A conductor is needed from the outer end of a transformer's LV foil winding up to a bolted link. It carries 577 A, and 14.4 kA for 2 s in a short circuit.

Heights count from the coil's middle, and depths forward from the limb's axis. The copper foil is 425 wide, centred on the middle, and ends on a flat front at depth 137. It will be cold-welded to your part along its whole width. The way up leads through a gap 44 wide in the end ring, whose top is at 231. Another live bar crosses above, with its underside at 245. A steel clamp overhead reaches forward to depth 156. The link's back face stands at depth 212, with its M12 bolt at height 376. Everything is in oil at up to 90 °C. Quantity: 900 a year.

Copper bar of 40 x 6 mm passes the 44 mm gap and gives 240 mm². That is 2.4 A/mm² in service and 60 A/mm² in the fault, which warms it by about 45 K in 2 s.

The bar starts 215 below the middle, so the foil's full width can be welded to it. It stays bare for that. It rises against the foil, steps forward under the clamp and rises again to the link, with two bends of 8 mm inside radius.

The step lies between heights 233 and 239. That leaves 2 mm over the end ring and 6 mm under the other live bar, where the distance matters more. The upper leg's front face is at depth 212, flat against the link. Its 13.5 mm hole is 20 mm from the top end.

CAD program (FreeCAD, mm):

```python
"""Phase riser. Its origin is on the limb's axis, level with the bar's lower end, 215 below the coil's middle; depths run toward -y."""

import math

import FreeCAD as App
import Part
from FreeCAD import Vector

CLEAR = {4: 4.5, 5: 5.5, 8: 9, 10: 11, 12: 13.5, 16: 17.5, 20: 21}
BASE_H = 80
PAN_T = 5  # the tank's floor
FLOOR_Z = BASE_H + PAN_T
BUFFER_GAP = 6  # between the tank's floor and the core's feet
WINDOW_H = 470
PACKETS = [(140, 100), (130, 128), (115, 154), (95, 176), (70, 192), (40, 206)]  # sheet width, stack over both packets
CORE_W = PACKETS[0][0]
FOOT_T = 12
FOOT_Z = FLOOR_Z + BUFFER_GAP
FOOT_TOP = FOOT_Z + FOOT_T
FOOT_PAD_T = 4
CORE_Z = FOOT_TOP + FOOT_PAD_T
MID_Z = CORE_Z + CORE_W + WINDOW_H / 2
LV_H = 430
BAR_W = 40
BAR_T = 6
BAR_R = 8
RISER_FROM = MID_Z - LV_H / 2
PHASE_RISER = (-140, MID_Z + 236, -209, MID_Z + 396)  # y in the coil, height of the step, y outside, top; 22 lie between this bar and the one at the foil's inner end, for 20 of foil and paper


def outline(points):
    """A closed outline in y and z; a third number rounds that corner."""
    places = [Vector(0, p[0], p[1]) for p in points]
    corners = []
    for i, place in enumerate(places):
        if len(points[i]) < 3:
            corners.append([place])
            continue
        radius = points[i][2]
        back = (places[i - 1] - place).normalize()
        ahead = (places[(i + 1) % len(places)] - place).normalize()
        half = back.getAngle(ahead) / 2
        reach = radius / math.tan(half)
        inward = (back + ahead).normalize()
        middle = place + inward * (radius / math.sin(half) - radius)
        corners.append([place + back * reach, middle, place + ahead * reach])

    edges = []
    for corner, following in zip(corners, corners[1:] + corners[:1]):
        if len(corner) == 3:
            edges.append(Part.Arc(*corner).toShape())
        edges.append(Part.LineSegment(corner[-1], following[0]).toShape())
    return Part.Face(Part.Wire(edges))


def bent_section(middle, thickness, radius):
    """The section of a strip that is bent along a middle line, with one inside radius."""
    points = [Vector(0, y, z) for y, z in middle]
    ways = [(b - a).normalize() for a, b in zip(points, points[1:])]
    sides = {1: [], -1: []}
    for point, before, after in zip(points, ways[:1] + ways, ways + ways[-1:]):
        mitre = Vector(1, 0, 0).cross(before + after) * (thickness / 2 / (1 + before.dot(after)))
        turn = before.cross(after).x
        for side, corners in sides.items():
            corner = point + mitre * side
            rounding = [radius if turn * side > 0 else radius + thickness] if abs(turn) > 1e-6 else []
            corners.append((corner.y, corner.z, *rounding))
    return outline(sides[-1] + sides[1][::-1])


def riser_line(inside, step, outside, top):
    """The bar's middle in y and z: up through the coil, out under the clamp, and up again."""
    return [(inside, 0), (inside, step - RISER_FROM), (outside, step - RISER_FROM), (outside, top - RISER_FROM)]


def riser(inside, step, outside, top):
    section = bent_section(riser_line(inside, step, outside, top), BAR_T, BAR_R)
    bar = section.translated(Vector(-BAR_W / 2, 0, 0)).extrude(Vector(BAR_W, 0, 0))
    hole = Part.makeCylinder(
        CLEAR[12] / 2,
        2 * BAR_T,
        Vector(0, outside - BAR_T, top - BAR_W / 2 - RISER_FROM),  # bar end 40
        Vector(0, 1, 0),
    )
    return bar.cut(hole)


result = riser(*PHASE_RISER)
Part.show(result)
```
